- Carries one driven wheel's axle in the side wall of a sealed vehicle hull, and holds the gearmotor inside. Four a vehicle, 96 a year.
- Datum: the reducer's face, on the axle's line, outward positive.
- Reducer: pilot 70 across and 3 long, eight M6 threads on a 96 circle.
- Hull wall: outer face at 32.5, 18.5 thick, bore 112. Eight M10 threads on 134, from -50 degrees every 40, none at the bottom.
- Two taper roller bearings 32008 (cup 68, 14.5 long), cup backs at 33 and 75, back to back.
- Shaft seal 50 x 72 x 8 outboard of them; the wheel hub begins at 107.
- Wheel load: 2,950 N upward at 240, with 1,900 N sideways at the ground, 205 below.
- Nothing may hang lower than 69 under the axle.
- Mud and water outside; up to 70 °C.

With bearing load centres at 18 and 90, the wheel puts (2,950 x 222 + 1,900 x 205) / 72 = 14.5 kN on the outer bearing. The barrel, 84 outside and 60 inside, takes that 44 mm out from its flange: 630 N m, or 15 MPa. Aluminium is ample, so I turn the piece from 6061-T6 in two chuckings and drill it on the mill.

Cup seats are bored 67.94. At 70 °C aluminium outgrows steel by about 0.04 on this diameter, and some grip remains. A 60 mm shoulder between the seats takes both cups' thrust.

The spigot is 111.6, with a groove for a 3.5 O-ring that fills the gap to the bore. The flange is 154 across and 14 thick; a flat 64 below the axle keeps it above the limit. The M6 holes run right through from the flange's face, so the gearmotor is screwed on from outside, and its heads just clear the barrel. These holes lead past the O-ring into the hull, so a bonded seal, 11 across, goes under each head; it clears the barrel by 0.5. The M10 threads run through the wall too, and thread lock seals them.

The model, in CadQuery:

```python
"""Bearing housing."""

import math
import cadquery as cq

HULL_W = 485
SIDE_X = HULL_W / 2
SPIGOT_D = 112
SPIGOT_PLAY = 0.4
HOUSING_X = 210
HOUSING_END = 315
FLANGE_D, FLANGE_T, FLANGE_FLAT, BARREL_D = 154, 14, 64, 84
FLANGE_CIRCLE, FLANGE_ANGLES = 134, range(-50, 231, 40)
O_RING_X = 234
O_GROOVE_D = 106.5
O_GROOVE_W = 4.8
TAPER_OD = 68
CUP_X, CUP_SHOULDER_D = (243, 285), 60  # backs of the inner and the outer cup
LIP_SEAL_OD = 72
LIP_SEAL_BORE = 8.5
CUP_FIT = 0.06  # a cup keeps its grip in the aluminium at 70 C
REDUCER_PILOT_D, PILOT_BORE_END = 70, 226
REDUCER_CIRCLE = 96
REDUCER_SCREWS = 8
CLEAR = {3: 3.4, 4: 4.5, 5: 5.5, 6: 6.6, 8: 9, 10: 11, 12: 13}
EDGE = 0.5  # lead-in chamfers


def polar(radius, angle):
    return radius * math.cos(math.radians(angle)), radius * math.sin(math.radians(angle))


def ring_of(circle, count, start=0):
    return [polar(circle / 2, start + 360 * k / count) for k in range(count)]


FLANGE_HOLES = [polar(FLANGE_CIRCLE / 2, a) for a in FLANGE_ANGLES]
REDUCER_HOLES = ring_of(REDUCER_CIRCLE, REDUCER_SCREWS)


def broken_corners(points):
    """Each corner, given as (diameter, z) or (diameter, z, chamfer), as its one or two points of radius and z."""
    plain = [cq.Vector(p[0] / 2, p[1]) for p in points]
    return [[at + (q - at).normalized() * p[2] for q in (before, after)] if len(p) > 2 else [at]
            for p, at, before, after in zip(points, plain, plain[-1:] + plain, plain[1:] + plain)]


def section(*points):
    """A half section for turning about z."""
    return cq.Workplane("XZ").polyline([(v.x, v.y) for corner in broken_corners(points) for v in corner]).close()


def from_face(x, points):
    """A section given in distances from the robot's middle, counted from the piece's own inboard face."""
    return [(p[0], p[1] - x, *p[2:]) for p in points]


CUP_SEAT_D, SPIGOT_OD = TAPER_OD - CUP_FIT, SPIGOT_D - SPIGOT_PLAY
SEAL_X = HOUSING_END - LIP_SEAL_BORE
BEARING_HOUSING = from_face(HOUSING_X, [
    (REDUCER_PILOT_D, HOUSING_X, EDGE), (SPIGOT_OD, HOUSING_X, 1), (SPIGOT_OD, O_RING_X - O_GROOVE_W / 2), (O_GROOVE_D, O_RING_X - O_GROOVE_W / 2), (O_GROOVE_D, O_RING_X + O_GROOVE_W / 2),
    (SPIGOT_OD, O_RING_X + O_GROOVE_W / 2), (SPIGOT_OD, SIDE_X), (FLANGE_D, SIDE_X, EDGE), (FLANGE_D, SIDE_X + FLANGE_T, 1), (BARREL_D, SIDE_X + FLANGE_T), (BARREL_D, HOUSING_END, 1),
    (LIP_SEAL_OD, HOUSING_END, 1), (LIP_SEAL_OD, SEAL_X), (CUP_SEAT_D, SEAL_X, EDGE), (CUP_SEAT_D, CUP_X[1]), (CUP_SHOULDER_D, CUP_X[1]), (CUP_SHOULDER_D, CUP_X[0]), (CUP_SEAT_D, CUP_X[0]),
    (CUP_SEAT_D, PILOT_BORE_END + 1), (REDUCER_PILOT_D, PILOT_BORE_END)])
FLANGE_FACE = SIDE_X + FLANGE_T - HOUSING_X

below_flat = (
    cq.Workplane("XY", origin=(0, -FLANGE_FLAT - FLANGE_D, 0))
    .box(FLANGE_D, FLANGE_D, FLANGE_FACE, centered=(True, False, False))
)

housing = (
    section(*BEARING_HOUSING)
    .revolve(360, (0, 0, 0), (0, 1, 0))
    .cut(below_flat)  # stays above the hull's bottom
    .copyWorkplane(cq.Workplane("XY", origin=(0, 0, FLANGE_FACE)))
    .pushPoints(FLANGE_HOLES)
    .hole(CLEAR[10], FLANGE_T)
    .pushPoints(REDUCER_HOLES)
    .hole(CLEAR[6], FLANGE_FACE)
)

result = housing
```
